Two of these brackets hold an upright beam under the nose of a classroom robot car, and pupils fit and remove them by hand. Deck and beam are 3.175 mm plates with cross-shaped holes, 7.64 mm tip to tip with 3.3 mm arms. Measure from the line where the plane of the deck's underside meets the plane of the beam's rear face: the deck's hole is centred 11.1 mm behind it, the beam's hole 11.1 mm below it, and the deck's edge lies 2.5 mm behind it. A bump pushes the beam straight back at its hole with up to 5 N, and one bracket may get all of it. If the car is dropped, the beam and what it carries jerk each bracket down with 3.5 N, acting 32 mm ahead of that line. Indoor use, 1,000 a year.

The bracket is laser-cut from 3.175 mm acetal, which slides into the 3.3 mm hole arms and is springy enough for snap prongs cut in one piece with it. Each prong pair is 7.63 mm across with 0.22 mm barbs.

Both arms run 5 mm past their hole centre, so that the plate bears on a shoulder there. The bump makes 5 x 11.1 = 55 N mm, and over those 5 mm that pulls the deck's prongs with 55/5 = 11 N. A drop would pull them with 3.5 x 48/5 = 34 N. That is more than the 20 N or so that a pair holds, so the beam may then snap off and has to be pressed back.

The arms are 5.4 mm deep. The slot between the prongs runs 2.5 mm in, to make the legs longer and softer, and leaves 2.9 mm behind it. There the stress is 55/(3.175 x 2.9²/6) = 12 MPa, low for acetal. The inner corner has a 5 mm radius, so the bend is not the weak place.

CAD program (build123d, mm):

```python
"""L clip. A right angle: the deck lies on y = 0, the front beam on x = 0."""

import math
from build123d import *

T = 3.175  # every plate, beam and clip
PRONG_W, PRONG_L = 7.63, 5.25
PRONG_ROOT_R = 1.98
ROOT_MEDIUM = 2.5
BARB, LEAD_ANGLE = 0.22, 17.5  # the barb's height and its lead-in
TAKE_UP, CATCH = 0.1, 0.4  # its return ramp starts inside the plate and ends past it, so that it grips thin and thick sheet
SQUARE_BARB = 0.3  # for parts that go in once; not used on this clip
BARB_AT = T + CATCH
PRONG_TAPER = (PRONG_L - BARB_AT) * math.tan(math.radians(LEAD_ANGLE))
SHOULDER_W = 10
CLIP_BACK = 5.4  # depth of both arms, behind the shoulder
L_ARM, L_OUTER_R, L_INNER_R = 11.1, 3.5, 5
SHEET = Plane.XY.offset(-T / 2)  # underside of a flat piece


def mirrored(half):
    """A closed outline from its right half."""
    return [*half, *[(-x, y) for x, y in reversed(half) if x]]


def spot(x, y, turn=0):
    return Location((x, y, 0), (0, 0, turn))


def add_prongs(*places, root=ROOT_MEDIUM, root_r=PRONG_ROOT_R, square=False):
    """A barbed prong pair on the shoulder at each place, pointing along the place's +y. Its return ramps draw the shoulder onto the plate, and a firm pull frees it.
    Square barbs let go only when the tips are pinched."""
    edge, barb = PRONG_W / 2, SQUARE_BARB if square else BARB
    with Locations(*places):
        Polygon(*mirrored([(edge, 0), (edge, BARB_AT if square else T - TAKE_UP), (edge + barb, BARB_AT), (edge + barb - PRONG_TAPER, PRONG_L)]), align=None)
        with Locations((0, PRONG_L - root)):
            SlotOverall(2 * PRONG_L, 2 * root_r, rotation=90, mode=Mode.SUBTRACT)


end = L_ARM + SHOULDER_W / 2
with BuildPart() as clip:
    with BuildSketch(SHEET) as elbow:
        Polygon((0, 0), (0, -end), (CLIP_BACK, -end), (CLIP_BACK, -CLIP_BACK), (end, -CLIP_BACK), (end, 0), align=None)
        fillet(elbow.vertices().sort_by_distance((0, 0, 0))[0], L_OUTER_R)
        fillet(elbow.vertices().sort_by_distance((CLIP_BACK, -CLIP_BACK, 0))[0], L_INNER_R)
        fillet([elbow.vertices().sort_by_distance(tip)[0] for tip in ((end, -CLIP_BACK, 0), (CLIP_BACK, -end, 0))], 1)
        add_prongs(spot(L_ARM, 0), spot(0, -L_ARM, 90))
    extrude(amount=T)

result = clip.part
```
